- Sheet for the ends of a servo motor's stator stack, four at each end, bonded. They carry the flux and also locate the coil insulators.
- Rotor: 31.2 across, eight poles, up to 6,000 rpm.
- Outside: the stack is bonded into a seat 55.55 across.
- Twelve teeth, one coil each, wound by a needle that needs a 2 mm slot mouth. The coil's opening is 5 wide, with a 0.25 film on each side of the tooth.
- Coils lie between radii 17 and 24.3.
- Each insulator has a peg 2.3 x 0.9 in section, 1.3 long, centred on its tooth at radius 25, long side across the tooth. The four sheets together must take its length.
- 240,000 a year.

Eight poles at 6,000 rpm turn the flux over at 400 Hz, so the sheet is thin silicon steel, 0.35 mm M270-35A. Four sheets make 1.4 mm, just deeper than the 1.3 mm pegs.

The outside is 55.5 and the bore 32, which leaves 0.4 mm to the rotor. Teeth are 4.4 wide: with a film on each side they fill 4.9 of the coil's 5 mm opening. Each tooth's flux splits two ways in the yoke, so the yoke needs half a tooth, 2.2 mm; behind the middle of a slot it has about 2.3. Slot corners have a 0.5 mm radius, so that the film can follow them.

The peg holes are slots of 2.4 x 1, giving 0.1 mm of play. They lie at the tooth's root and narrow the flux path there, which is the price of locating the insulators.

Stamping gives every tooth the same place in all sheets.

The model, in CadQuery:

```python
"""Stator end lamination."""

import math
import cadquery as cq

TEETH = 12
SHEET_T = 0.35
STACK_D, STACK_BORE, TOOTH_W, TIP_R, YOKE_R, SLOT_MOUTH, SLOT_CORNER_R = 55.5, 32, 4.4, 16.7, 24.6, 2, 0.5
PEG_R = 25
PEG_W = 1
PEG_L = 2.4


def lean(height, degrees):
    return height * math.tan(math.radians(degrees))


HALF_PITCH = 180 / TEETH


def rounded(points, height):
    """A prism on an outline from (x, y, corner radius) points."""
    prism = cq.Workplane("XY").polyline([p[:2] for p in points]).close().extrude(height)
    for x, y, radius in points:
        if radius:
            corner = cq.selectors.NearestToPointSelector((x, y, height / 2))
            prism = prism.edges("|Z").edges(corner).fillet(radius)
    return prism


def slot_wall(inset=0):
    """One side of a slot that lies along X: tooth tip, tooth root and the middle of the yoke."""
    flank = -TOOTH_W / 2 - inset
    turn = cq.Location((0, 0, 0), (0, 0, 1), HALF_PITCH)
    tip, root = ((turn * cq.Location((r, flank, 0))).toTuple()[0] for r in (TIP_R + inset, YOKE_R - inset))
    return tip[:2], root[:2], ((YOKE_R - inset) / math.cos(math.radians(HALF_PITCH)), 0)


def slot_corners():
    """A slot with its mouth, which opens into the bore."""
    tip, root, middle = slot_wall()
    side = [
        (STACK_BORE / 2 - 1, SLOT_MOUTH / 2, 0),
        (tip[0] + lean(tip[1] - SLOT_MOUTH / 2, HALF_PITCH), SLOT_MOUTH / 2, 0.2),
        (*tip, SLOT_CORNER_R),
        (*root, SLOT_CORNER_R),
    ]
    return [(x, -y, r) for x, y, r in side] + [(*middle, SLOT_CORNER_R)] + side[::-1]


def make_stator_lamination():
    slot = rounded(slot_corners(), SHEET_T).val()
    return (
        cq.Workplane("XY")
        .circle(STACK_D / 2)
        .circle(STACK_BORE / 2)
        .extrude(SHEET_T)
        .polarArray(0, HALF_PITCH, 360, TEETH)
        .cutEach(lambda loc: slot.moved(loc))
    )


pegs = (
    cq.Workplane("XY")
    .polarArray(PEG_R, 0, 360, TEETH)  # for the insulators' pegs
    .slot2D(PEG_L, PEG_W, 90)
    .extrude(SHEET_T)
)

result = make_stator_lamination().cut(pegs)
```
